A sealed 12 V battery of 3.6 kg must stay put on the floor of a lifter's equipment box while the lifter lies, hangs on edge or rides in a van. It measures 151 mm in x, 98 mm in y and 95 mm in height, and stands 1.5 mm above the floor in a tray that holds it along x only. From the floor point under its centre, M5 nuts lie at x = 0, y = ±65, and the floor is free out to y = ±77. The terminals start 57 mm from the centre towards -x, on top. Foam pads between battery and restraint need 10 mm above and 4 mm at each side, and the upper one presses with about 115 N. The battery is changed on site; 200 restraints are needed a year.

Two screws should free the battery, so I bridge it with one hat-shaped strap of 1.5 mm DC01, laser-cut, folded four times and zinc plated. Its legs hold the battery along y, and its top holds it down.

Inside, it is 98 + 2 x 4 = 106 mm wide, and its top stands 108 mm above the floor, which leaves the foam its room. The foam takes up the tolerances of battery and bends.

The strap is 50 mm wide and centred, so its edge stays 32 mm from the terminals. The foam's 115 N bends the top by about 115 x 106 / 8 / (50 x 1.5² / 6) = 81 MPa.

The feet lie flat and end at y = ±74, inside the free floor. Their 6.6 mm holes allow for the spread of four bends, and the screws go in from above.

The model, in FreeCAD:

```python
"""Battery strap."""

import FreeCAD as App
import Part
from FreeCAD import Vector

TUBE = 60
AXIS_Z = 95  # height of the lifter's frame tubes; it cancels out of the strap's height
FRAME_BOTTOM = AXIS_Z - TUBE / 2
SHEET, BEND_R = 1.5, 1.5
FLOOR = FRAME_BOTTOM + SHEET
WIDE_M5 = 6.6  # where bends lie between the screws
BATTERY = (151, 98, 95)
BATTERY_PLAY = 4
BATTERY_Z = FLOOR + SHEET
STRAP_W = 50
STRAP_FOOT = 74
STRAP_SCREW_Y = 65
FOAM_FITTED = 10
STRAP_H = BATTERY_Z + BATTERY[2] + FOAM_FITTED + SHEET - FLOOR


def folded(*points):
    """The section of a bent sheet, from the corners of its outside; the metal lies to the left."""
    points = [Vector(0, y, z) for y, z in points]
    normals = [Vector(1, 0, 0).cross((b - a).normalize()) for a, b in zip(points, points[1:])]
    sides = []
    for depth in (0, SHEET):
        side = []
        start = points[0] + normals[0] * depth
        for p, m, n in zip(points[1:], normals, normals[1:]):
            # positive where the bend's centre lies to the left
            radius = BEND_R + SHEET if m.cross(n).x > 0 else -BEND_R
            centre = p + (m + n) * (radius / (1 + m.dot(n)))
            a, b, c = [centre - v * (radius - depth) for v in (m, (m + n).normalize(), n)]
            side += [Part.LineSegment(start, a), Part.Arc(a, b, c)]
            start = c
        side.append(Part.LineSegment(start, points[-1] + normals[-1] * depth))
        sides.append(side)
    first = Part.LineSegment(points[0] + normals[0] * SHEET, points[0])
    last = Part.LineSegment(points[-1], points[-1] + normals[-1] * SHEET)
    outline = [*sides[0], last, *sides[1][::-1], first]
    return Part.Face(Part.Wire([line.toShape() for line in outline]))


STRAP_HALF = BATTERY[1] / 2 + BATTERY_PLAY + SHEET
STRAP_SECTION = [(STRAP_FOOT, SHEET), (STRAP_HALF, SHEET), (STRAP_HALF, STRAP_H), (-STRAP_HALF, STRAP_H), (-STRAP_HALF, SHEET), (-STRAP_FOOT, SHEET)]

section = folded(*STRAP_SECTION).translated(Vector(-STRAP_W / 2, 0, 0))
strap = section.extrude(Vector(STRAP_W, 0, 0))
for y in (-STRAP_SCREW_Y, STRAP_SCREW_Y):
    strap = strap.cut(Part.makeCylinder(WIDE_M5 / 2, 3 * SHEET, Vector(0, y, -SHEET)))

result = strap
Part.show(result)
```
